In a three-pole contactor one sliding piece carries three sprung contact bridges. It works beside arcs at 230 V and must keep the poles apart.

Datum: centre of the guide's floor; x across the poles, z the way it slides.

- Guide slot: 75 × 12.8 mm at z = 32, tapering to 74.4 × 12.2 mm at the floor. It cuts through the walls between the arc chambers. Rebates at x = ±11.3, 2.8 × 21.8 mm at the floor and wider above, are there to help close that path.
- Stroke: 5.5 mm up from the floor.
- Bridges at x = 0 and ±19: 2 mm thick, necks 6 mm wide and 12.6 mm long, lying along y. Undersides rest at z = 14 and can be pushed down 2.5 mm.
- Springs under them: 6.2 mm outside, 11 mm long at rest, up to 4.8 N each.
- A yoke closes the top at z = 16, held by 2.9 mm tapping screws at x = ±28.5. Its own two fins, 2 × 21 mm, run on in the rebates from there to z = 35 at rest.
- 4,000 a year.

Arcs beside the piece decide the material: BMC, a glass-filled thermoset polyester, insulates and does not melt. It is compression moulded and drawn in one direction, so every recess opens at the top.

The body is 74 × 12 mm and 16 mm high, with 0.1 to 0.2 mm each side at the floor of the guide. Three channels, 6.6 mm wide and 4.5 mm deep, take the 2 mm bridges and their 2.5 mm of movement. Below each, a 7.2 mm bore holds the spring on a 3 mm floor, with at least 2.2 mm of wall beside it.

Two fins, 2 mm thick and 21 mm wide, run in the rebates. At rest they block the straight path that the slot opens between poles up to z = 16, and the yoke's fins block it above. As the piece rises, the path opens beneath it, to 5.5 mm when the contacts are closed. The bridges are then 12.5 mm above that gap, so the way round through it is over 2 × 12.5 = 25 mm of air. That insulates, but a breaking test must still show that hot gas from the arcs does not cross there.

Square pockets between the spring bores keep the section even for curing. Blind 2.6 mm holes, 9 mm deep, take the yoke's screws. Together these carry 3 × 4.8 = 14.4 N when the contacts are closed.

The part in OpenSCAD (millimetres):

```openscad
// Carrier. Its underside is at z = 6 here, and at z = 0, on the guide's floor, in the brief.

$fn = 96;

eps = 0.01;
CENTRE = [[0, 0]];
DRAFT = 1;
GUIDE_DRAFT = 0.5;
POLE_PITCH = 19;
POLES = [for (k = [-1, 0, 1]) [k * POLE_PITCH, 0]];
SEAT_Z = 28;
STRAP_T = 2;
TIP_T = 1;
CONTACT_GAP = 4;
OVERTRAVEL = 1.5;
CARRIER_L = 74;
CARRIER_W = 12;
CARRIER_Z = 6;
SPRING_SEAT = 9;
CARRIER_TOP = SEAT_Z - 2 * TIP_T - CONTACT_GAP;
BRIDGE_Z = CARRIER_TOP - STRAP_T;
FIN_X = 11.3;
FIN_T = 2;
FIN_W = 21;
FINS = [[-FIN_X, 0], [FIN_X, 0]];
RETURNS = [[-28.5, 0], [28.5, 0]];

// Stands a shape on z0 at each place, pointing towards z1.
module drafted(z0, z1, at = CENTRE) {
    for (p = at)
        translate([p[0], p[1], z0])
            rotate([z1 < z0 ? 180 : 0, 0, 0])
                children();
}

// A block from z0 to z1, narrowing by the draft, at each place.
module slab(w, h, z0, z1, at = CENTRE, r = 0, draft = DRAFT) {
    depth = abs(z1 - z0);
    inset = depth * tan(draft);
    drafted(z0, z1, at)
        if (r > 0)
            hull()
                for (x = [-1, 1], y = [-1, 1])
                    translate([x * (w / 2 - r), y * (h / 2 - r), 0])
                        cylinder(h = depth, r1 = r, r2 = r - inset);
        else
            linear_extrude(height = depth, scale = [1 - 2 * inset / w, 1 - 2 * inset / h])
                square([w, h], center = true);
}

// A cutter that is w by h at z0 and narrows down to z1.
module pocket(w, h, z0, z1, at = CENTRE, r = 0, draft = DRAFT) {
    flare = eps * tan(draft);
    slab(w + 2 * flare, h + 2 * flare, z0 + eps, z1, at, r > 0 ? r + flare : 0, draft);
}

// A round cutter of diameter d at z0, narrowing down to z1.
module bore(d, z0, z1, at = CENTRE, draft = 0) {
    drafted(z0 + eps, z1, at)
        cylinder(h = z0 + eps - z1,
                 d1 = d + 2 * eps * tan(draft),
                 d2 = d - 2 * (z0 - z1) * tan(draft));
}

difference() {
    union() {
        slab(CARRIER_L, CARRIER_W, CARRIER_Z, CARRIER_TOP, r = 1, draft = GUIDE_DRAFT);
        slab(FIN_T, FIN_W, CARRIER_Z, CARRIER_TOP, FINS, draft = GUIDE_DRAFT);
    }
    pocket(6.6, 20, CARRIER_TOP, BRIDGE_Z - OVERTRAVEL - 1, POLES);
    bore(7.2, CARRIER_TOP, SPRING_SEAT, POLES, DRAFT);
    pocket(6, 6, CARRIER_TOP, SPRING_SEAT, [[-POLE_PITCH / 2, 0], [POLE_PITCH / 2, 0]], r = 1);
    bore(2.6, CARRIER_TOP, CARRIER_TOP - 9, RETURNS, DRAFT);
}
```
